The can of a two-pole DC motor joins its end plates, holds its magnets and returns their flux, about 0.66 mWb a pole. Measure from its front end; the end plates' flanges are 74.5 mm apart.

Two arc magnets, 43.9 mm across outside, are glued in from 25 to 67 mm. Brush gear 45 mm across fills the front as far as 16.8. Each end plate has a spigot of 46.28 mm, 2.5 long, and a key 3.8 wide and 1.3 high at its rim. Both keys are on the same side, and they clock the magnets to the brushes. Two M3 bolts inside pull the plates together.

Outside, four tabs on a 50.5 mm circle surround the first 2.5 mm. Dry rooms, visible; 50,000 a year.

The can is part of the magnetic circuit, so it has to be mild steel and thick enough beside the magnets. Tube of 50 x 3 mm fits inside the tabs and has the magnets' 44 mm bore. But half of each pole's flux, 0.33 mWb, goes round each side, and beside the magnets the tube alone has only 3 x 42 = 126 mm². That would take 2.6 T, and mild steel saturates at about 2 T. Even spread evenly over the tube's whole length the flux would make 1.7 T, and it does not spread so evenly. So a mild steel ring 2 mm thick and 42 mm long sits close round the outside from 25 to 67 mm. Tube and ring together have 5 x 42 = 210 mm², with which I estimate 1.6 T, to be measured. The rating label, 37.5 mm wide, starts 12 mm from the front end and would lie across the ring's front edge. I ask its designer to move it 15 mm back, so that it lies wholly on the ring, from 27 to 64.5 mm, and to curve it to the ring's 54 mm.

The ring is 42 x 2 mm strip, rolled a little tight so that it grips the tube, with a tack weld at each end of its joint. The joint lies in line with the notches, behind the middle of a magnet, where the flux parts to either side and hardly any has to cross it.

I saw the tube and fit the ring, then face and bore both ends on a lathe to 46.4 mm, which centres the end plates with 0.12 mm of play. The rear seat is 3 mm deep. The front one is 18 mm deep, since the brush gear is wider than the magnets' bore; it still ends well short of the magnets. A short slope behind each seat leads the magnets in, and a 0.4 mm chamfer leads in the spigots.

A notch 4 mm wide and 1.5 deep at each end takes the keys. Both are milled in one set-up to keep them in line. The outside is painted against rust.

The part in build123d (millimetres):

```python
"""Motor can."""

from build123d import *

CAN_D = 50
CAN_LENGTH = 74.5
KEY = (4, 1.5)
CAN_WALL = 3  # carries the magnets' flux from pole to pole, together with the ring
FLUX_RING = (25, 67, 2)  # from, to and thickness; tacked on round the magnets, where the wall alone would saturate
CAN_BORE = CAN_D - 2 * CAN_WALL
REGISTER_D, FRONT_REGISTER, REAR_REGISTER, REGISTER_LEAD_IN = 46.4, 18, 3, 0.4  # the front one is deep enough to take the brush gear
CUT = Mode.SUBTRACT


def level(z):
    return Plane.XY.offset(z)


def panel(plane, u0, u1, v0, v1, r=0):
    with BuildSketch(plane) as s:
        with Locations(((u0 + u1) / 2, (v0 + v1) / 2)):
            if r:
                RectangleRounded(abs(u1 - u0), abs(v1 - v0), r)
            else:
                Rectangle(abs(u1 - u0), abs(v1 - v0))
    return s.sketch


def outline(plane, corners):
    """A polygon through (u, v) or (u, v, corner radius)."""
    turn = sum(a[0] * b[1] - b[0] * a[1] for a, b in zip(corners, corners[1:] + corners[:1]))
    with BuildSketch(plane) as s:
        Polygon(*[c[:2] for c in (corners if turn > 0 else corners[::-1])], align=None)
        for u, v, r in [c for c in corners if len(c) > 2 and c[2]]:
            fillet(s.vertices().sort_by_distance((u, v, 0))[0], r)
    return s.sketch


def turned(profile, mode=Mode.ADD):
    """Revolves (radius, z) corners about z."""
    return revolve(outline(Plane.XZ, profile), Axis.Z, mode=mode)


REGISTER_STEP = (REGISTER_D - CAN_BORE) / 2


def can_register(depth):
    """(radius, depth) of an end plate's seat, with a lead-in at its mouth and a slope that leads the magnets into the bore."""
    r = REGISTER_D / 2
    return [(r + REGISTER_LEAD_IN, 0), (r, REGISTER_LEAD_IN), (r, depth), (CAN_BORE / 2, depth + REGISTER_STEP)]


with BuildPart() as can:
    ring_start, ring_end, ring_thick = FLUX_RING
    ring_r = CAN_D / 2 + ring_thick
    turned([(CAN_BORE / 2, 0), (CAN_D / 2, 0), (CAN_D / 2, ring_start), (ring_r, ring_start), (ring_r, ring_end), (CAN_D / 2, ring_end),
            (CAN_D / 2, CAN_LENGTH), (CAN_BORE / 2, CAN_LENGTH)])
    for z, way, depth in ((0, 1, FRONT_REGISTER), (CAN_LENGTH, -1, REAR_REGISTER)):
        turned([(0, z), *[(r, z + way * deep) for r, deep in can_register(depth)], (0, z + way * (depth + REGISTER_STEP))], CUT)
    for z in (0, CAN_LENGTH - KEY[1]):
        extrude(panel(level(z), -CAN_D, 0, -KEY[0] / 2, KEY[0] / 2), KEY[1], mode=CUT)

result = can.part
```
